Hold a 0.7 g video aerial on the roof of a small quadcopter's canopy, so that it gives in a crash and springs back. Sizes are in mm from the point midway between the canopy's two side screws, level with its rim, y to the rear, z up. The roof is crowned, about 1 thick, and falls rearward at about 25°. It has two slots, 1.7 wide across x and 4.4 long, centred at (±2.8, 3.1, 17.6). They are cut through at 10° forward of upright, and their length is square to that, so they open about 5.3 along the roof. The aerial's axis lies in the middle plane, passes through y 15.0, z 15.1 and rises rearward at 41° to the horizontal. There the aerial is a plain stub 2 in diameter, which ends 3.6 below that point; 2 above it the body widens to 2.8. The cable's plug, 2.4 x 1.6 in section, is already fitted. Fitting is by hand, without tools. 1,000 a year.

A rigid mount would snap or tear the roof when the aerial is hit, so the clip is moulded in TPU.

Two legs, 1.5 mm thick, drop into the roof slots. Their barbs stand out 0.7 mm and hook under the roof, while the arched head between the legs bears on top, so the roof is pinched between them. At its barb a leg is 2.2 mm thick, so the soft TPU is squeezed as it passes the 1.7 mm slot.

A stem 4 mm wide and 2.2 mm thick reaches back to a ring 14.2 mm from the clip's front edge. The bore slants 19.5° from the top face's normal, to give the aerial its 41°. It is 1.85 mm wide and stretches 8% over the 2 mm stub, and a 1 mm collar below lengthens the grip. I keep the ring closed, since a split one would open under a knock. The fitted plug then has to pass through it first. Its outline is about 8 mm round against 5.8 mm for the bore, a stretch of 38% that TPU can take.

The part in CadQuery (millimetres):

```python
"""Antenna clip. Its top face is z = 0, and its stem runs along +y. The origin is the middle of that face's front edge,
which lies at y 2.6, z 22.1 in the brief's sizes; from there the face falls rearward at CLIP_SLOPE degrees. The roof is pinched between the arch's feet and the barbs."""

import math
import cadquery as cq

CLIP_SLOPE = 29.5
CLIP_HEAD, CLIP_STEM, CLIP_RING_AT, CLIP_RING_D = (7.2, 4.2, 3.8), (4, 2.2), 14.2, 5.4
CLIP_ARCH, CLIP_PORCH = 2.5, (5.4, 1.2)  # the arch's crown; width and length of its wider front
CLIP_DRAFT, ROOF_RISE = 0.1, 5  # the roof nears the top face by so many degrees
LEG_T, LEG_L, BARB, BARB_AT = 1.5, 6.4, 0.7, 4.5
CLIP_BORE, CLIP_COLLAR = 1.85, (3.8, 1)  # the closed ring stretches over the stub; width and depth of a collar under it
ANTENNA_RISE = 41


def polar(r, angle):
    return (r * math.cos(math.radians(angle)), r * math.sin(math.radians(angle)))


ANTENNA_TILT = ANTENNA_RISE + CLIP_SLOPE - 90  # from the clip's normal

wide, long, foot = CLIP_HEAD

# the head, arched over the roof, and its two barbed legs
side, leg = wide / 2, wide / 2 - LEG_T
right = [(leg + CLIP_DRAFT, -LEG_L), (side - 0.2, -LEG_L), (side + BARB, -BARB_AT - 0.4), (side + BARB, -BARB_AT),
         (side, -BARB_AT), (side - CLIP_DRAFT, 0)]
left = [(-x, z) for x, z in reversed(right)]
profile = (
    cq.Workplane("XZ")
    .moveTo(-leg, -foot)
    .threePointArc((0, -CLIP_ARCH), (leg, -foot))
    .polyline(right + left, includeCurrent=True)
    .close()
)
head = cq.Workplane(obj=cq.Solid.extrudeLinear(profile.val(), [], cq.Vector(0, *polar(2 * long, ROOF_RISE))))

half = CLIP_PORCH[0] / 2
porch = (
    cq.Workplane("XZ")
    .moveTo(-half, -foot)
    .threePointArc((0, 0.15 - CLIP_ARCH), (half, -foot))
    .lineTo(half + CLIP_DRAFT, -LEG_L)
    .lineTo(-half - CLIP_DRAFT, -LEG_L)
    .close()
    .extrude(-CLIP_PORCH[1])
)

# the legs' front slopes with the slots
flank = (
    cq.Workplane("YZ")
    .polyline([(0, 0), (CLIP_DRAFT, -foot), (1.3, -LEG_L), (long - 2 * CLIP_DRAFT, -LEG_L), (long, 0)])
    .close()
    .extrude(wide, both=True)
)
head = head.cut(porch).intersect(flank)

ring = cq.Workplane("XY", origin=(0, CLIP_RING_AT, 0))
stem = (
    cq.Workplane("XY", origin=(0, long / 2, 0))
    .box(CLIP_STEM[0], CLIP_RING_AT - long / 2, CLIP_STEM[1], centered=(True, False, False))
    .translate((0, 0, -CLIP_STEM[1]))
    .union(ring.circle(CLIP_RING_D / 2).extrude(-CLIP_STEM[1]))
    .edges("|Z")
    .filter(lambda e: long < e.Center().y < CLIP_RING_AT - 1)
    .fillet(1.5)
)

collar = cq.Solid.makeCone(
    CLIP_COLLAR[0] / 2, CLIP_COLLAR[0] / 2 - 0.2, CLIP_COLLAR[1],
    cq.Vector(0, CLIP_RING_AT + CLIP_STEM[1] * math.tan(math.radians(ANTENNA_TILT)), -CLIP_STEM[1]),
    cq.Vector(0, 0, -1),
)
funnel = cq.Solid.makeCone(
    CLIP_RING_D / 2 - 1, CLIP_BORE / 2 + 0.25, 0.4, cq.Vector(0, CLIP_RING_AT, 0), cq.Vector(0, 0, -1)
)
bore = (
    cq.Workplane("XY", origin=(0, CLIP_RING_AT, 0))
    .transformed(rotate=(ANTENNA_TILT, 0, 0))
    .circle(CLIP_BORE / 2)
    .extrude(5, both=True)
)

result = head.union(stem).union(cq.Workplane(obj=collar)).cut(cq.Workplane(obj=funnel)).cut(bore)
```
